The pad passes clamp force into a live thyristor stack and insulates the stack from the earthed steel springs above. Datum: top face of the live strap on the stack's axis, mm.

- Below: a copper strap, 18 diameter, running out further on two sides.
- Above: a steel thrust disc, 16 outside, 6.4 bore, 0.8 thick; then a conical spring with a 6.4 bore, 1.75 high, under a flat steel leaf. The pad centres both.
- In the middle a gate cup of 3.7 diameter stands up to 1.9. The coil spring in it needs a stop at 2.1.
- Steady force 2.7 kN, at up to 125 °C, for years; thickness must not creep.
- At least 6 of surface path from strap to thrust disc.
- Surrounded by silicone gel.
- Quantity: 40,000 a year.

Steady force at 125 °C rules out a plastic that creeps, so the pad is an epoxy compound, compression moulded from a weighed pellet. The thrust disc spreads 2.7 kN over 169 mm², or 16 MPa.

All sections are 1.2 mm, so they cure alike: the plate, the rim, and the side and top of the boss. The boss is 6.2 mm in diameter and centres the disc and the conical spring. It ends 0.45 mm below the leaf and carries no clamp force. Its hollow, 3.8 mm wide and 2.1 mm deep, caps the gate cup and stops the coil.

The pad is 21 mm across with a rim 1.5 mm above the plate. Where the strap runs out past the pad, the surface path is 2.7 + 1.2 + 1.5 + 1.3 = 6.7 mm. Without the rim it would be 3.7 mm.

The model, in CadQuery:

```python
"""Pressure pad. Carries force but no current. Its hollow boss caps the gate cup and centres thrust disc and disc spring; its rim lengthens the creepage path."""

import cadquery as cq

PLAY = 0.1
PAD_D = 21
PAD_T = 1.2
RIM_H = 1.5
BOSS_H = 2.1
GATE_BORE = 3.9
DISH_BORE = 6.4


def disc(d, t, bore=0):
    profile = cq.Workplane("XY").circle(d / 2)
    if bore:
        profile = profile.circle(bore / 2)
    return profile.extrude(t)


result = (
    disc(PAD_D, PAD_T + RIM_H, PAD_D - 2 * PAD_T)
    .union(disc(PAD_D, PAD_T))
    .union(disc(DISH_BORE - 2 * PLAY, PAD_T + BOSS_H))
    .cut(disc(GATE_BORE - PLAY, BOSS_H))
)
```
